Under each side of a toy locomotive, three building blocks stand in a row with their bottom edges level: an upright, a side plate and a cab corner. Upright and corner each have just one stud down there and would swivel on it. We need a piece that ties all three together.

Measured from the middle stud, the seven studs stand at 0, ±13, ±26 and ±45.5 mm on one line. Each is 2.7 mm long, 4.03 mm in diameter on the first 1.2 mm and 3.96 beyond, and is meant for a 4.0 mm hole. Wheel rims turn in a plane 3.9 mm outboard of the stud line.

A child pushes it on and pulls it off by hand, at up to 22 N a stud, and will use it in other builds on the same 6.5 mm grid. Indoor use. 200,000 a year.

Seven studs on a 6.5 mm grid over 91 mm call for a flat strip with 15 holes. I fill every grid place, not only the seven in use, so that the strip also works in other builds.

It is injection-moulded in ABS, parted at its flat face, which lies against the blocks. At 2.5 mm thick it takes the whole 1.2 mm tight land of each stud, and the stud ends stand 0.2 mm proud.

The width is 6.8 mm. That leaves 1.4 mm beside each 4.0 mm hole and 0.5 mm to the turning rims. A child's pull runs along the studs, so it bends the strip. At a hole the section modulus is about 2.4 mm³. Lifted at its tip, 3.4 mm beyond the last stud, the strip sees 22 × 3.4 = 75 N mm there, or 31 MPa; ABS yields at about 40 MPa. Lifted midway between the last two studs, which stand 19.5 mm apart, it can see 22 × 6.5 = 143 N mm at an empty hole, or 60 MPa, and stay bent. A child lifts it wherever a finger fits, also in builds that no instructions show, so as drawn the strip misses this need. It must become 3.5 mm thick: the section modulus at a hole is then about 4.9 mm³, and 143 N mm gives 29 MPa. The added 1 mm goes down, where the locomotive has room. The building instructions should still show it eased off from one end, lifted close beside each stud in turn. The ends are round, and the edges of the exposed face have a 1 mm radius for small fingers.

CAD program (FreeCAD, mm):

```python
"""Sole bar. Origin at the middle stud, on the face against the blocks; +z points down in the locomotive."""

import FreeCAD as App
import Part
from FreeCAD import Vector

PITCH = 6.5
HOLE = 4.0
RIM = 1.0
FRAME_THICK = 2.5
LINK_WIDTH = 6.8
holes = 15

x = (holes - 1) * PITCH / 2
r = LINK_WIDTH / 2

outline = Part.Wire([
    Part.LineSegment(Vector(-x, -r, 0), Vector(x, -r, 0)).toShape(),
    Part.Arc(Vector(x, -r, 0), Vector(x + r, 0, 0), Vector(x, r, 0)).toShape(),
    Part.LineSegment(Vector(x, r, 0), Vector(-x, r, 0)).toShape(),
    Part.Arc(Vector(-x, r, 0), Vector(-x - r, 0, 0), Vector(-x, -r, 0)).toShape(),
])
part = Part.Face(outline).extrude(Vector(0, 0, FRAME_THICK))

top_edges = [e for e in part.Edges if e.CenterOfMass.z > FRAME_THICK - 0.01]
part = part.makeFillet(RIM, top_edges)

part = part.cut([
    Part.makeCylinder(HOLE / 2, FRAME_THICK, Vector(i * PITCH - x, 0, 0))
    for i in range(holes)
])

result = part
Part.show(result)
```
